- Front half of a small motor's housing. It joins bracket, stator and rear cup. Datum: front edge, on the bracket's face.
- Bracket: spigot 32.43 mm diameter, 10 long, cut away at least 15.5 mm wide at the top for the wires, with a groove 31.6 mm diameter at 0–1.2. A tool can reach the edge on the four diagonals.
- Stator: 32.43 mm diameter, front face at 22.5, running on past the shell. It must be stopped there and clocked. Its end cap has four notches, 2.7 wide and cut in to radius 15.7, 90° apart, the first 38° clockwise from the top seen from the rear.
- Rear cup: 34 mm outside, butts at 34.
- Eight wires leave at the top front in a grommet for a 13 × 6.5 mm opening.
- Loads: 56 mN·m, a 20 N bearing spring, the motor's weight.
- Dry, sometimes humid. 40,000 a year.

The shell is a short tube with openings, and those are cheapest to cut while the sheet is flat. So DC01, 0.8 mm thick, is blanked, rolled to 34 mm outside, seam welded and zinc plated.

The 32.4 mm bore is 0.03 mm tight on stator and spigot. That stretches the wall to about 206,000 × 0.03 / 32.4 = 190 MPa. A rolled bore varies by more than 0.03 mm, so the stator is bonded as well. A chamfer inside the rear rim leads it in.

Four pegs, 2.5 mm wide and struck 0.4 mm inward, pass the end cap's notches and stop the iron at 22.5. They set angle and depth without another part. But they are evenly spaced and let the stator in at any quarter turn, so the pressing fixture must hold its wire connector toward the opening. At the front, four 5 mm stakes are pushed 0.4 mm into the bracket's groove and hold it without screws. The rear edge also has five shallow notches and a punch mark.

The model, in build123d:

```python
"""Front shell: z = 0 is its front edge, z runs to the rear and +y is up.

ADAPTER_AT, SHELL_AT and STATOR_AT count from the gearmotor's mounting face instead; the adapter is the bracket.
"""

import math
from build123d import *

BOSSES = 4
BOSS_TURN = 45
ADAPTER_AT = 64.5
ADAPTER_L = 6.5
CAN_D = 34
CAN_T = 0.8
CAN_BORE = CAN_D - 2 * CAN_T
SHELL_AT = ADAPTER_AT + ADAPTER_L
SHELL_L = 34
SEAM_EDGE = 0.2  # the rear rim's chamfer makes a vee with the rear cup's, at the seam between them
MOUTH_EASE, MOUTH_L = 0.2, 0.6  # the rear rim leads the stator in
SEAM_NOTCHES, SEAM_NOTCH_W, SEAM_NOTCH_DEEP, SEAM_NOTCH_R, SEAM_NOTCH_ANGLE = 5, 5.5, 0.9, 0.4, 70
SPOT_D, SPOT_DEEP, SPOT_BACK, SPOT_ANGLE = 1.3, 0.45, 2.5, 100
STAKE_W, STAKE_L, STAKE_DEEP = 5, 1.2, 0.4  # the shell's front edge is staked in on each diagonal
STOPS, STOP_TURN, STOP_D, STOP_H = 4, 52, 2.5, 0.4  # pegs, struck before the stator goes in, clock and stop it
NOTCH_W, NOTCH_L, NOTCH_R = 13, 6.5, 1
STATOR_AT = 93.5
BELOW = (Align.CENTER, Align.CENTER, Align.MAX)


def polar(radius, degrees):
    return radius * math.cos(math.radians(degrees)), radius * math.sin(math.radians(degrees))


def level(z):
    return Plane.XY.offset(z)


def half_section(*corners):
    """A section to revolve about z, from corners (radius, z) or (radius, z, fillet)."""
    with BuildSketch(Plane.XZ) as section:
        with BuildLine():
            Polyline(*[corner[:2] for corner in corners], close=True)
        make_face()
        for r, z, radius in (corner for corner in corners if len(corner) == 3):
            fillet(section.vertices().sort_by_distance((r, z))[0], radius)
    return section.sketch


def annulus(outside, bore, z=0):
    with BuildSketch(level(z)) as ring:
        Circle(outside / 2)
        Circle(bore / 2, mode=Mode.SUBTRACT)
    return ring.sketch


def make_wall_cut(width, length, radius):
    """A rounded window through the can's wall toward +y, its sides square to the sheet; width is measured round the wall."""
    spread = math.tan(width / (CAN_D - CAN_T))
    with BuildPart() as cut:
        for y in (CAN_D / 2 - 3, CAN_D / 2 + 1):
            with BuildSketch(Plane.XZ.offset(-y)):
                RectangleRounded(2 * y * spread, length, radius)
        loft()
    return cut.part


def rim_relief(z, way):
    """What is turned off a rim at z: a lead-in inside, and half of the seam's vee outside."""
    bore, r = CAN_BORE / 2, CAN_D / 2
    return (half_section((bore + MOUTH_EASE, z), (bore - MOUTH_EASE, z), (bore - MOUTH_EASE, z + 2 * MOUTH_L * way))
            + half_section((r - SEAM_EDGE, z), (r + SEAM_EDGE, z), (r + SEAM_EDGE, z + 2 * SEAM_EDGE * way)))


def make_shell_blank():
    """The front shell before it is staked."""
    with BuildPart() as shell:
        extrude(annulus(CAN_D, CAN_BORE), amount=SHELL_L)  # rolled, with a welded seam underneath
        revolve(rim_relief(SHELL_L, -1), Axis.Z, mode=Mode.SUBTRACT)
        add(make_wall_cut(NOTCH_W, 2 * NOTCH_L, NOTCH_R), mode=Mode.SUBTRACT)
        with Locations(level(SHELL_L)), PolarLocations(0, SEAM_NOTCHES, SEAM_NOTCH_ANGLE - 90):
            add(make_wall_cut(SEAM_NOTCH_W, 2 * SEAM_NOTCH_DEEP, SEAM_NOTCH_R), mode=Mode.SUBTRACT)
    return shell.part


def make_stop_peg(d):
    """The patch that a round punch moves in from the diameter d; it lies about x."""
    with BuildPart() as patch:
        with BuildSketch(Plane.YZ):
            with Locations((0, STATOR_AT - SHELL_AT - STOP_D / 2)):
                Circle(STOP_D / 2)
        extrude(amount=CAN_D)
        extrude(annulus(d, d - 2 * STOP_H), amount=SHELL_L, mode=Mode.INTERSECT)
    return patch.part


def make_stake(d):
    """The patch of the front edge that a staking punch moves in from the diameter d; it lies about x."""
    r, arc = d / 2, math.degrees(2 * STAKE_W / CAN_D)
    with BuildPart() as patch:
        revolve(half_section((r, 0), (r, STAKE_L), (r - STAKE_DEEP, STAKE_L), (r - STAKE_DEEP, 0)), Axis.Z, arc)
    return patch.part.rotate(Axis.Z, -arc / 2)


with BuildPart() as shell:
    add(make_shell_blank())
    # Pegs against the stack's front face
    with PolarLocations(0, STOPS, STOP_TURN):
        add(make_stop_peg(CAN_BORE))
        add(make_stop_peg(CAN_D), mode=Mode.SUBTRACT)
    # Stakes into the adapter's groove
    with PolarLocations(0, BOSSES, BOSS_TURN):
        add(make_stake(CAN_BORE))
        add(make_stake(CAN_D), mode=Mode.SUBTRACT)
    # A punch mark near the rear edge
    with Locations(Plane((*polar(CAN_D / 2, SPOT_ANGLE), SHELL_L - SPOT_BACK), z_dir=(*polar(1, SPOT_ANGLE), 0))):
        Cone(0, SPOT_D / 2, SPOT_DEEP, align=BELOW, mode=Mode.SUBTRACT)

result = shell.part
```
